The body of a small snap hook carries a ring of up to 5 mm wire on one end and a swivelling strap eye on the other, with 150 N between them and no break below 400 N. Measured forward from the face on which the eye's collar runs, a 4.2 mm gate rod lies on the axis from 6.2 to 25.7 mm when shut; it enters from the rear, butts against the body in front, and slides back 7 mm until the heel of its 2.0 mm thick thumb neck, at 12.3 mm, is stopped; the thumb disc's underside passes 5.7 mm from the axis. The collar is 5.3 mm long with a 6.9 mm hole, which opens to 7.3 mm at its front end, and must turn freely, kept on by an M5 × 0.5 screw with a shank 4.5 mm long and a head 8.5 mm across; 300,000 bodies a year get a bright plating of 0.04 mm a face and are used outdoors.

The ring pulls beside the hook's back, so bending rules. With the ring 6.9 mm from the middle of a 5.1 by 5.3 mm section, 150 N gives about 84 MPa, well under zinc's yield of about 220.

At this volume I die-cast hook, barrel and post as one zinc piece, parted in the hook's plane. Slides form the bore and the slot. A 4.5 mm drill then runs right through, which guides the rod and is also the thread's core hole.

The slot is 2.3 mm wide: it clears the neck but holds the rod in. It ends at 5.3 mm, which stops the heel after 7 mm. The hook's 5 mm tip covers the rod's nose.

The post is 6.6 mm across and 5.7 mm long. The screw's head seats on its end, so the collar keeps 0.4 mm of end play. The thread leaves a wall of 0.8 mm, and the post's mouth is relieved for the thread's run-out. The thread is cut after plating: 0.04 mm a face would take 0.16 mm off its pitch diameter and jam the screw.

The part in FreeCAD (millimetres):

```python
"""Body."""

import math

import FreeCAD as App
import Part
from FreeCAD import Vector

BARREL_D, BARREL_L, BARREL_EDGE, SHOULDER_EDGE = 8.8, 16.1, 0.6, 0.4
TIP_Y, TIP_D, TIP_EDGE = 25.7, 5, 0.4
ROOT_BLEND = 1.5
THROAT_X, THROAT_R, THROAT_L, THROAT_CROWN = -8.2, 3, 6.2, 0.2  # the room inside the hook; its wall is crowned for draft
HOOK = [
    ((-3.6, 2.8), (-0.5, 16.2), 5.6, 2.6),
    ((-5.0, 7.6), (-3.0, 16.2), 5.6, 2.8),
    ((-7.9, 10.2), (-5.4, 16.2), 5.6, 2.8),
    ((-11.0, 13.0), (-7.2, 16.9), 5.5, 2.5),
    ((-13.0, 17.3), (-8.2, 19.1), 5.4, 2.3),
    ((-13.4, 22.4), (-8.3, 22.1), 5.3, 2.2),
    ((-11.7, 27.6), (-7.3, 24.9), 5.3, 2.2),
    ((-7.7, 31.3), (-5.7, 26.5), 5.3, 2.2),
    ((-2.5, 32.3), (-4.0, 26.9), 5.2, 2.2),
    ((1.5, 29.6), (-2.8, 26.6), 5.1, 2.1),
    ((TIP_D / 2, TIP_Y), (-TIP_D / 2, TIP_Y), TIP_D, 2),
]
BORE_D = 4.5  # drilled right through; it is also the thread's core hole
SLOT_W, SLOT_END, SLOT_CORNER, SLOT_DRAFT = 2.3, 5.3, 0.4, 1
POST_D, POST_L, POST_ROOT = 6.6, 5.7, 0.2  # the screw's head seats on the post's end, which sets the eye's end play
THREAD_D = 5
THREAD_L = 5.3
RELIEF_D, RELIEF_L = 5.2, 0.9  # in the post's mouth, for the run-out of the screw's thread
COLLAR_D = 10.2
AXIS_Z = COLLAR_D / 2


def oval(outer, inner, thick, fullness):
    """An ellipse at fullness 2."""
    span = outer - inner
    centre = inner + span * 0.5
    points = []
    for angle in range(0, 360, 15):
        x, y = math.sin(math.radians(angle)), -math.cos(math.radians(angle))
        size = (abs(x) ** fullness + abs(y) ** fullness) ** (1 / fullness)
        points.append(centre + span * (x / size / 2) + Vector(0, 0, y / size * thick / 2))
    parameters = [float(i) for i in range(len(points) + 1)]
    curve = Part.BSplineCurve()
    curve.interpolate(Points=points, PeriodicFlag=True, Parameters=parameters)
    return Part.Wire([curve.toShape()])


def rounded_rect(width, height, radius, centre):
    """A rectangle with round corners, centred."""
    arcs = []
    for i, (sx, sy) in enumerate([(1, 1), (-1, 1), (-1, -1), (1, -1)]):
        corner = centre + Vector(sx * (width / 2 - radius), sy * (height / 2 - radius), 0)
        circle = Part.Circle(corner, Vector(0, 0, 1), radius)
        arcs.append(Part.ArcOfCircle(circle, i * math.pi / 2, (i + 1) * math.pi / 2))
    edges = []
    for i, arc in enumerate(arcs):
        edges.append(Part.LineSegment(arcs[i - 1].EndPoint, arc.StartPoint).toShape())
        edges.append(arc.toShape())
    return Part.Wire(edges)


def rod(diameter, start, length):
    """A cylinder on the Y axis, from y = start upwards."""
    cylinder = Part.makeCylinder(diameter / 2, length)
    return cylinder.rotated(Vector(0, 0, 0), Vector(1, 0, 0), -90).translated(Vector(0, start, 0))


def bounds(edge):
    """The close bounding box of an edge."""
    box = App.BoundBox()
    for point in edge.discretize(50):
        box.add(point)
    return box


def edges_within(shape, low, high):
    """The edges that lie wholly inside a box."""
    room = App.BoundBox(*low, *high)
    return [e for e in shape.Edges if not e.Degenerated and room.isInside(bounds(e))]


def body_outside():
    """Hook, barrel and post."""
    # Hook
    sections = []
    for outer, inner, thick, fullness in HOOK:
        sections.append(oval(Vector(*outer, 0), Vector(*inner, 0), thick, fullness))
    body = Part.makeLoft(sections, True, False, False, 8)
    tip = edges_within(body, (-TIP_D, TIP_Y - 0.01, -TIP_D), (TIP_D, TIP_Y + 0.01, TIP_D))
    body = body.makeFillet(TIP_EDGE, tip)

    # Barrel, blended into the hook's root and then faced off by the throat
    barrel_top = BARREL_L + THROAT_L / 2
    body = body.fuse(rod(BARREL_D, 0, barrel_top))
    root = edges_within(body, (-BARREL_D, 0.1, -BARREL_D), (0, barrel_top - 0.1, BARREL_D))
    body = body.makeFillet(ROOT_BLEND, root)

    throat = []
    for side in (-1, 0, 1):
        draft = abs(side) * THROAT_CROWN
        centre = Vector(THROAT_X - draft + BARREL_D, barrel_top, side * AXIS_Z)
        throat.append(rounded_rect(2 * BARREL_D, THROAT_L + 2 * draft, THROAT_R + draft, centre))
    body = body.cut(Part.makeLoft(throat, True, False, False, 8))

    # The throat's rim, without the seams that run across its wall
    rim = edges_within(
        body,
        (THROAT_X - 1, BARREL_L - 0.6, -AXIS_Z),
        (BARREL_D, BARREL_L + THROAT_L + 0.5, AXIS_Z),
    )
    rim = [e for e in rim if max(bounds(e).XLength, bounds(e).YLength) > THROAT_CROWN / 2]
    body = body.makeFillet(BARREL_EDGE, rim)
    shoulder = edges_within(body, (-BARREL_D, -0.01, -BARREL_D), (BARREL_D, 0.01, BARREL_D))
    body = body.makeFillet(SHOULDER_EDGE, shoulder)

    # Swivel post
    body = body.fuse(rod(POST_D, -POST_L, POST_L))
    reach = POST_D / 2 + 0.1
    post_root = edges_within(body, (-reach, -0.01, -reach), (reach, 0.01, reach))
    return body.makeFillet(POST_ROOT, post_root)


def slot():
    """The neck's slot, open at the barrel's front. It is narrowest at the bore, where its lips guide the gate rod."""
    length, depth = BARREL_L + 1 - SLOT_END, BARREL_D / 2
    draft = depth * math.tan(math.radians(SLOT_DRAFT))
    inside = rounded_rect(length, SLOT_W, SLOT_CORNER, Vector(0, 0, 0))
    outside = rounded_rect(length + 2 * draft, SLOT_W + 2 * draft, SLOT_CORNER + draft, Vector(0, 0, depth))
    cutter = Part.makeLoft([inside, outside], True, True)
    # Length along Y, width along Z, depth along X
    cutter.Placement = App.Placement(
        Vector(BORE_D / 2 - 1, (SLOT_END + BARREL_L + 1) / 2, 0),
        App.Rotation(Vector(1, 1, 1), 120),
    )
    return cutter


result = (
    body_outside()
    .cut(rod(BORE_D, -POST_L, POST_L + BARREL_L + 1))
    .cut(rod(THREAD_D, -POST_L, THREAD_L))
    .cut(rod(RELIEF_D, -POST_L, RELIEF_L))
    .cut(slot())
)
Part.show(result)
```
